- Rotor of a drone's ducted lift fan, turning counter-clockwise seen from upstream. 20 a year, with a mirrored version needed as well.
- Datum: the top face of the motor shaft's flange, 48 mm in diameter, with a 15 mm pilot and five M5 threads on a 30 mm circle.
- A 48 mm clamp ring presses from above. Spacer sleeves, 8 mm outside and 4 mm long, go round the screws.
- Duct: 382 mm bore, from 22 mm below the datum to its lip 42 mm above.
- The fixed motor base lies 26 mm below the datum.
- Hover: 212 N at 6,500 rpm. Peak: 355 N and 16 N m. Top speed 8,400 rpm.
- The duct may move by 2 mm against the rotor.
- Outdoors, moist air. A blade must not come off, and balance must repeat from piece to piece.

Centrifugal pull governs. A blade of about 35 g, centred at 120 mm, pulls 3.2 kN at 8,400 rpm. Over a root of about 133 mm² that is 24 MPa. Glass-filled nylon holds roughly 110 MPa when moist, and one moulding has no joints or print layers. That justifies a mould even for 20 a year.

There are ten blades. Each covers 33° of its 36°, so none hides another from above and the mould opens along the axis. Each blade's mean surface is made of radial lines, so spinning stretches the blade without bending it. Thickness falls from 3.8 mm at the root to 2 mm at the tip, and edges are 1.2 mm so they fill.

Tips run 3 mm inside the duct, more than its 2 mm movement. The hub has 1° draft and a 4 mm web on the flange; between the blades its walls go from about 3.6 mm at the foot to 2.7 mm at the top. Five 8.2 mm holes take the sleeves, so the screws clamp metal and creep does not loosen them. A sharp corner at a blade's root can raise the 24 MPa two or three times, and moist nylon tires under that. So each root has a 1.5 mm radius along both faces, which holds the rise to about one and a half times, or 36 MPa. The radii stay inside the blade's outline, so the mould still opens, and they run out toward its edges. The last millimetre at each edge stays sharp, which remains a weak spot: a crack would start there, so each inspection must look there first.

The model, in build123d:

```python
"""Lift rotor CCW. z points upstream from the motor base's top, so the datum, the flange's top face, lies at z = 26."""

import math
from collections import namedtuple
from functools import cache
from build123d import *

PLAY = 0.2  # a sleeve in its hole, on the diameter
Fan = namedtuple("Fan", "lip bore stack esc wire feed duct hub half_angle edges blade")
LIFT = Fan(68, 191, 36, (120, 26), 5, 6,
           [(191, 4, 6), (191, 68, 13.5), (218, 68, 13.5), (218, 44, 40), (202, 4, 6)],
           (31, 47), 16.5, (44, 7),  # the hub's radius and top; z of both edges, so far to each side of a blade's middle
           [(26, 16.5, 3.8), (70, 16.5, 3.1), (130, 16.5, 2.4), (192, 16.5, 2)])  # radius, half angle and thickness
TIP_GAP = 3
BLADES, CAMBER, BLADE_EDGE = 10, 2.5, 1.2  # the edges are blunt enough to fill
HUB_FOOT, HUB_WALL, HUB_LEDGE, DRAFT = 2, 4, 0.3, 1
ROOT_R, ROOT_SINK = 1.5, 0.05  # the radius along both faces of a blade's root; its ends lie so deep in hub and blade
FLANGE_Z = (19, 26)
HUB_TOP = 30
ROTOR_SCREWS, PILOT_HOLE = 5, 15.1
ROTOR_BOLTS = 15
SLEEVE = (5.3, 8)  # the rotor's screws clamp through aluminium, so the nylon's creep doesn't slacken them
UP, DOWN = (Align.CENTER, Align.CENTER, Align.MIN), (Align.CENTER, Align.CENTER, Align.MAX)


def tan(degrees):
    return math.tan(math.radians(degrees))


def bend_at(before, corner, after, radius):
    """Start, middle and end of the arc that rounds a corner."""
    u, v = (before - corner).normalized(), (after - corner).normalized()
    half = math.acos(max(u.dot(v), -1)) / 2
    reach = radius / math.tan(half)
    return corner + u * reach, corner + (u + v).normalized() * (radius / math.sin(half) - radius), corner + v * reach


def rounded(corners, close=True):
    """A wire through the corners (x, y) or (x, y, radius)."""
    points = [Vector(*c[:2]) for c in corners]
    runs = [bend_at(points[k - 1], p, points[(k + 1) % len(points)], c[2]) if len(c) > 2 else (p,) for k, (p, c) in enumerate(zip(points, corners))]
    edges = []
    for run, following in zip(runs, runs[1:] + runs[:close]):
        edges += [Edge.make_three_point_arc(*run)] if len(run) > 1 else []
        edges += [Edge.make_line(run[-1], following[0])] if (run[-1] - following[0]).length > 1e-6 else []
    return Wire(edges)


def outline(corners):
    face = Face(rounded(corners))
    return face if face.normal_at().Z > 0 else -face


def half_section(corners):
    """The corners (r, z) as a face to revolve about z."""
    return Plane.XZ * outline(corners)


def naca(s):
    """Half thickness of a NACA four-digit section at the share s of its chord; 1 at the thickest."""
    return 10 * (0.2969 * math.sqrt(s) - 0.126 * s - 0.3516 * s ** 2 + 0.2843 * s ** 3 - 0.1036 * s ** 4)


def blade_rise(fan, slope):
    """The height of a blade's cambered mean surface on the radial line y = slope * x."""
    u, (lead, trail) = slope / tan(fan.half_angle), fan.edges
    return (lead + trail) / 2 + u * (lead - trail) / 2 + CAMBER * (1 - u * u)


def blade_section(fan, r, half_angle, thick):
    """A section across the blade at x = r; the leading edge lies toward +y and upstream."""
    steep = math.hypot(1, (fan.edges[0] - fan.edges[1]) / (2 * r * tan(fan.half_angle)))

    def point(s, side):
        slope = (1 - 2 * s) * tan(half_angle)
        return r, r * slope, blade_rise(fan, slope) + side * steep * (BLADE_EDGE + (thick - BLADE_EDGE) * naca(s)) / 2
    return between(*([point(s, side) for s in (0, 0.08, 0.22, 0.42, 0.68, 1)] for side in (1, -1)))


def hub_waist(fan):
    """The hub is widest just under the blades, and drafted both ways from there."""
    return fan.edges[1] - 3


def hub_radius(fan, z):
    """Above the waist, between the blades."""
    return fan.hub[0] - HUB_LEDGE - (z - hub_waist(fan)) * tan(DRAFT)


def under_blade(fan, reach):
    """The room between a blade's mean surface and the hub's waist, with drafted flanks."""
    edge, waist = tan(fan.half_angle + 0.5), hub_waist(fan)
    trail, middle, lead = (blade_rise(fan, slope) for slope in (-edge, 0, edge))

    def section_at(x):
        top = Edge.make_bezier((x, -x * edge, trail), (x, 0, 2 * middle - (trail + lead) / 2), (x, x * edge, lead))
        feet = (x, x * tan(fan.half_angle + 1.8), waist), (x, -x * tan(fan.half_angle + 0.7), waist)
        return Wire([top, *Wire.make_polygon([top @ 1, *feet, top @ 0], close=False).edges()])
    return Solid.make_loft([section_at(x) for x in (fan.blade[0][0], reach)], ruled=True)


def root_radii(fan, blade):
    """Rounds a blade into the hub along both faces. The radii stay inside the blade's outline, so the mould still opens, and run out toward its edges."""
    faces = blade.faces().sort_by(SortBy.AREA)[-2:]

    def section_at(u):
        """In a radial plane, so far from the blade's middle (0) to its leading (1) or trailing edge (-1)."""
        slope = u * tan(fan.blade[0][1])
        out, middle, lines = Vector(1, slope, 0).normalized(), blade_rise(fan, slope), []
        for side in (1, -1):
            z = middle + side * 8  # past the radius, where the drafted hub is slimmer
            wall = (hub_radius(fan, z) if side > 0 else fan.hub[0] + (z - hub_waist(fan)) * tan(DRAFT)) - ROOT_SINK
            hits = [hit for face in faces for hit in face.find_intersection_points(Axis(out * (wall + ROOT_R), (0, 0, 1)))]
            point, normal = max(hits, key=lambda hit: side * hit[0].Z)
            lines.append([out * (wall + ROOT_R * (1 - math.cos(t)))
                          + Vector(0, 0, point.Z + side * (ROOT_R * (1 - u ** 4) * (1 - math.sin(t)) - ROOT_SINK) / abs(normal.Z))
                          for t in (k * math.pi / 8 for k in range(5))])
        (upper, lower), core = lines, out * (fan.hub[0] - HUB_WALL / 2) + Vector(0, 0, middle)
        return Wire([curve(upper), Edge.make_line(upper[-1], lower[-1]), curve(lower), Edge.make_line(lower[0], core), Edge.make_line(core, upper[0])])
    return Solid.make_loft([section_at(k / 20) for k in (-19, *range(-16, 17, 4), 19)])


def rotor_blank(fan):
    """Ten blades and their hub in one moulding, turning counter-clockwise as seen from upstream."""
    (r, top), waist, inner = fan.hub, hub_waist(fan), fan.hub[0] - HUB_WALL
    flared = half_section([(0, HUB_FOOT), *((r + (z - waist) * tan(DRAFT), z) for z in (HUB_FOOT, top)), (0, top)])
    with BuildPart() as roots:  # a pad under each blade lets the hub draw downward
        with Locations((0, 0, waist)):
            Cylinder(2 * r, waist, align=DOWN)
        with PolarLocations(0, BLADES):
            add(under_blade(fan, r + HUB_WALL))
        revolve(flared, mode=Mode.INTERSECT)
    with BuildPart() as blade:
        add(Solid.make_loft([blade_section(fan, *row) for row in fan.blade]))
        add(root_radii(fan, blade.part))
        Cylinder(fan.bore - TIP_GAP, top, align=UP, mode=Mode.INTERSECT)
    with BuildPart() as blank:
        revolve(half_section([(0, waist), *((hub_radius(fan, z), z) for z in (waist, top)), (0, top)]))
        add(roots.part)
        with PolarLocations(0, BLADES):
            add(blade.part)
        for web, end in ((FLANGE_Z[1], HUB_FOOT), (HUB_TOP, top)):
            revolve(half_section([(0, web), (inner, web, 1), (inner + abs(end - web) * tan(DRAFT), end), (0, end)]), mode=Mode.SUBTRACT)
    return blank.part


def rotor(fan):
    with BuildPart() as wheel:
        add(rotor_blank(fan))
        Hole(PILOT_HOLE / 2)
        with PolarLocations(ROTOR_BOLTS, ROTOR_SCREWS):
            Hole((SLEEVE[1] + PLAY) / 2)
    return wheel.part


@cache
def make_lift_rotor_ccw():
    return rotor(LIFT)


def curve(points):
    return Edge.make_spline([Vector(p) for p in points], parameters=list(range(len(points))))


def between(upper, lower):
    """A section with square ends."""
    return Wire([curve(upper), Edge.make_line(upper[-1], lower[-1]), curve(lower), Edge.make_line(lower[0], upper[0])])


result = make_lift_rotor_ccw()
```
